Please design the large pulley of a turntable drive. It sits between the bearing and the table's disc, and carries the disc. Heights are from the bearing's upper face.

The bearing's inner ring turns. It has an 80 mm bore, is 120.4 mm across at its face, and has ten M5 threads on a 97 mm circle. The outer ring, from 124.6 mm outward, stands still.

The belt is HTD 8M, 15 mm wide, and runs from 5 to 20 mm. A 22-tooth flanged pulley drives it at 30 rpm; the table should turn at 45° a second. The peak torque at the table is 40 N m.

A fixed floor reaches up to 2 mm. A fixed guard, 118 mm from the axis inside, reaches up to 22 mm. The disc must clear the guard by less than 4 mm, so that no finger fits in. Two 6 mm pins, 12 mm long, set the disc's angle. 200 a year.

45° a second is 7.5 rpm, a quarter of the motor's speed, so the pulley has 88 teeth. That makes it 222.7 mm across the tips. The peak pulls the belt with 40 / 0.112 = 357 N.

It is turned from 6061, and the tooth grooves are then milled. Aluminium is enough at this slow speed, and keeps the turning mass low.

The toothed rim is 17 mm wide, from 4 to 21 mm: 1 mm wider than the belt on each side, and 2 mm above the floor. It has no flanges, because the small pulley's flanges guide the belt.

The hub is 116 mm across, so it bears on the inner ring alone. It is 25.5 mm high, which puts the disc 3.5 mm above the guard. A 79.88 mm pilot, 3 mm long, centres it in the bearing.

Ten 5.5 mm holes let the disc's screws run through into the bearing. Two reamed holes, 6 mm deep, hold half of each pin.

The part in CadQuery (millimetres):

```python
"""Table pulley."""

import math
import cadquery as cq

CLEAR = {3: 3.4, 4: 4.5, 5: 5.5, 6: 6.6, 8: 9}
LEAD_IN = 0.5
PIN_ANGLE = 90
SLEW = (80, 165, 22)
SLEW_CIRCLES = (97, 148)
SLEW_SCREWS = 10
PULLEY_HEIGHT = 25.5
BELT_PITCH = 8
BELT_WIDTH = 15
BIG_TEETH = 88
GROOVE_DEPTH, GROOVE_ROOT, GROOVE_FLANK, TOOTH_TIP = 3.6, 2.63, 7, 1  # HTD 8M groove, ISO 13050: depth, root radius, flank angle and tip radius
PULLEY_PILOT, DISC_PIN = 3, (6, 12)


def reamed(d, depth, z):
    """The cutter of a blind reamed hole down from z. It ends in the drill's point."""
    drill, reach = d - 0.2, depth + 1
    return (
        cq.Workplane("XZ", origin=(0, 0, z))
        .polyline([(0, 0), (d / 2, 0), (d / 2, -depth), (drill / 2, -depth), (drill / 2, -reach), (0, -reach - 0.3 * drill)])
        .close()
        .revolve(360, (0, 0, 0), (0, 1, 0))
        .val()
    )


def tip_diameter(teeth):
    """Of an HTD 8M pulley."""
    return round(teeth * BELT_PITCH / math.pi - 1.37, 1)


def toothed(teeth, width, z):
    rim, flank = tip_diameter(teeth) / 2, math.radians(GROOVE_FLANK)
    root_x, root_y = -GROOVE_ROOT * math.sin(flank), GROOVE_ROOT * math.cos(flank)
    mouth_x, mouth_y = root_x + GROOVE_DEPTH * math.cos(flank), root_y + GROOVE_DEPTH * math.sin(flank)
    groove = (
        cq.Workplane("XY", origin=(0, 0, z))
        .moveTo(mouth_x, mouth_y)
        .lineTo(root_x, root_y)
        .threePointArc((-GROOVE_ROOT, 0), (root_x, -root_y))
        .lineTo(mouth_x, -mouth_y)
        .close()
        .extrude(width)
        .val()
    )
    grooves = (
        cq.Workplane("XY")
        .polarArray(rim - GROOVE_DEPTH + GROOVE_ROOT, 0, 360, teeth)
        .eachpoint(lambda loc: groove.moved(loc), True)
    )
    return (
        cq.Workplane("XY", origin=(0, 0, z))
        .circle(rim)
        .extrude(width)
        .cut(grooves)
        .edges("|Z")
        .filter(lambda e: math.hypot(e.Center().x, e.Center().y) > rim - 0.01)
        .fillet(TOOTH_TIP)
    )


hub = cq.Workplane("XY").circle(116 / 2).extrude(PULLEY_HEIGHT)
pilot = (
    cq.Workplane("XY")
    .circle((SLEW[0] - 0.12) / 2)
    .extrude(-PULLEY_PILOT)
    .faces("<Z")
    .edges()
    .chamfer(LEAD_IN)
)
bore = (
    cq.Workplane("XY", origin=(0, 0, -PULLEY_PILOT))
    .circle((SLEW[0] - 10) / 2)
    .extrude(PULLEY_PILOT + PULLEY_HEIGHT)
)
pin_hole = reamed(DISC_PIN[0] - 0.02, DISC_PIN[1] / 2, PULLEY_HEIGHT)
pin_holes = (
    cq.Workplane("XY")
    .polarArray(SLEW_CIRCLES[0] / 2, PIN_ANGLE, 360, 2)
    .eachpoint(lambda loc: pin_hole.moved(loc), True)
)
screw_holes = (
    cq.Workplane("XY")
    .polarArray(SLEW_CIRCLES[0] / 2, 0, 360, SLEW_SCREWS)
    .circle(CLEAR[5] / 2)
    .extrude(PULLEY_HEIGHT)
)

pulley = (
    toothed(BIG_TEETH, BELT_WIDTH + 2, 4)
    .union(hub)
    .union(pilot)
    .cut(bore)
    .cut(pin_holes)
    .cut(screw_holes)
)

result = pulley
```
